This is the left wall of an electrical cabinet that is 420 mm high and 270 mm deep outside, and it carries a door and a fan. Floor and roof, each 1.5 mm thick, close its ends. A back panel 1.5 mm thick is held by an M5 screw at mid-height, 13.5 mm in from the wall's outer face. The flush door's opening starts 30 mm in from that face, and the door shuts on a foam strip 10 mm wide that lies 22 mm behind the front. The door weighs up to 10 kg, is 765 mm wide and hangs on two hinges 238 mm apart. The fan's centre is 324 mm above the cabinet's underside and 135 mm behind its front; it has a 114 mm opening and four M4 screws on a 105 mm square. Twenty are built a year, for a dry workshop.

Wall, door frame and back flange can be one folded sheet, which saves welds and keeps the hinge line straight. I use DC01, 1.52 mm thick, laser-cut, folded with 2.5 mm inside radii and powder coated after welding. It is 417 mm high, to fit between floor and roof.

At the front it turns in 30 mm, back 22 mm, then in again by 15 mm, which gives the 10 mm seal a seat. This stepped jamb runs unbroken from floor to roof, because the open door pulls on it: 100 N x 383 / 238 mm = 161 N at each hinge. At the back a 22 mm flange has a 6.4 mm hole for an M5 clinch nut.

The fan gets a 114 mm opening and four 4.5 mm holes. Its square frame fits between the folds at front and back.

CAD program (CadQuery, mm):

```python
"""Left side. Its top points to -x, and x = 0 is at mid-height."""

import cadquery as cq

SHEET = 1.52
WALL_R = 2.5
TUBE = 50.8
CLEAR = {3: 3.1, 4: 4.5, 5: 5.5, 6: 6.6, 8: 9, 10: 11, 20: 20.5}
CLINCH = {4: (5.4, 7.9), 5: (6.4, 8.7)}
FRAME_Z = 110
DECK_Z = FRAME_Z + TUBE
CAB_H = 420
CAB_D = 270
BORDER = 30
CAB_Z = DECK_Z + CAB_H / 2
SIDE_H = CAB_H - 2 * SHEET
REBATE = 22
REBATE_LIP = 15
BACK_FLANGE = 22
BACK_SCREW_EDGE = 13.5
FAN_Z = 485
FAN_BORE = 114
FAN_HOLES = 105


def along(corners):
    """Picks the edges along x that stand on the given (y, z) corners."""
    return lambda e: any(
        abs(e.Center().y - y) < 0.01 and abs(e.Center().z - z) < 0.01 for y, z in corners
    )


def cabinet_side():
    """Lies on its outer face, with its height along x. The hinge jamb runs unbroken from floor to roof."""
    back = CAB_D - SHEET
    lip_top = BORDER + REBATE_LIP

    # Corners of the section, as (depth, way inward)
    outer = [(back, 0), (0, 0), (0, BORDER), (REBATE + SHEET, BORDER - SHEET)]
    inner = [(back - SHEET, SHEET), (SHEET, SHEET), (SHEET, BORDER - SHEET), (REBATE, BORDER)]
    section = [
        (back, BACK_FLANGE),
        *outer[:3],
        inner[3],
        (REBATE, lip_top),
        (REBATE + SHEET, lip_top),
        outer[3],
        *reversed(inner[:3]),
        (back - SHEET, BACK_FLANGE),
    ]

    side = (
        cq.Workplane("YZ")
        .polyline(section)
        .close()
        .extrude(SIDE_H / 2, both=True)
    )
    side = side.edges("|X").filter(along(inner)).fillet(WALL_R)
    side = side.edges("|X").filter(along(outer)).fillet(WALL_R + SHEET)

    screw_hole = (
        cq.Workplane("XZ", origin=(0, back, BACK_SCREW_EDGE))
        .circle(CLINCH[5][0] / 2)
        .extrude(SHEET)
    )
    return side.cut(screw_hole)


fan_holes = (
    cq.Workplane("XY", origin=(CAB_Z - FAN_Z, CAB_D / 2, 0))
    .circle(FAN_BORE / 2)
    .rarray(FAN_HOLES, FAN_HOLES, 2, 2)
    .circle(CLEAR[4] / 2)
    .extrude(SHEET)
)

result = cabinet_side().cut(fan_holes)
```
